- Joins one side of a dish rack to a robot's upturned hand.
- Datum: centre line of the rack's side rail, a level 12 mm square stainless tube, and the middle of its length.
- The top of the rail is level with the hand's seats.
- Hand: two seats 12 mm across with M6 screws from below, 84.4 mm inboard and 22.5 mm toward the robot, and 90.5 mm inboard and 27.1 mm away from it. Washers and lock nuts go on top.
- The distance between the hands may be out by 2 mm either way.
- Load: 69 N, half of rack, trays and dishes.
- Uprights stand on the rail 100 mm either side of the middle.
- Food splashes; hands reach past it.
- 240 a year, for left and right.

The plate is a short bracket between rail and hand, and bending sets its thickness. From the screws to the rail's inner face is about 81 mm, so 69 N gives 5.6 N·m. Across 96 mm of 3 mm sheet the section modulus is 144 mm³, hence 39 MPa. At 2 mm it would be 87 MPa, and the plate would sag by about 1 mm instead of 0.3.

It measures 112 x 96 mm, fits between the uprights and laps the rail by 8 mm for the weld.

The hands' spacing varies, so the screw holes are slots, 6.6 mm wide with 4 mm of travel across the robot. They take up 2 mm either way and still locate the rack fore and aft. The plate is flat, so turned over it fits the other hand.

It is laser-cut from 304, like the rail it is welded to. The corners are rounded to 8 mm and the edges tumbled, as hands pass close.

The part in build123d (millimetres):

```python
"""Hand plate, as it lies on the left hand.

The origin is the middle of its underside, 54 mm inboard of the rail's centre line and 6 mm above it.
x points outward to the rail, y toward the robot. ARM_X, RACK_X and TRAY_Y count from the robot's middle, HAND_BOLTS along the forearm from the elbow.
"""

import math
from build123d import *

CLEAR = {3: 3.4, 4: 4.5, 5: 5.5, 6: 6.6, 8: 9}  # clearance holes
ARM_X = 224
TOE_IN = 7  # the forearms point inward
HAND_BOLTS = (340, 390)
TRAY_Y = -360
RACK_X = 267
HAND_PLATE = (112, 96)
HAND_PLATE_T = 3
HAND_SLOT = 4  # sideways play of the rack on the hands
HAND_POINTS = [(ARM_X - at * math.sin(math.radians(TOE_IN)), -at * math.cos(math.radians(TOE_IN))) for at in HAND_BOLTS]
HAND_PLATE_AT = (RACK_X + 2 - HAND_PLATE[0] / 2, TRAY_Y)

with BuildPart() as plate:
    with BuildSketch():
        RectangleRounded(*HAND_PLATE, 8)
        with Locations([(x - HAND_PLATE_AT[0], y - HAND_PLATE_AT[1]) for x, y in HAND_POINTS]):
            SlotCenterToCenter(HAND_SLOT, CLEAR[6], mode=Mode.SUBTRACT)
    extrude(amount=HAND_PLATE_T)

result = plate.part
```
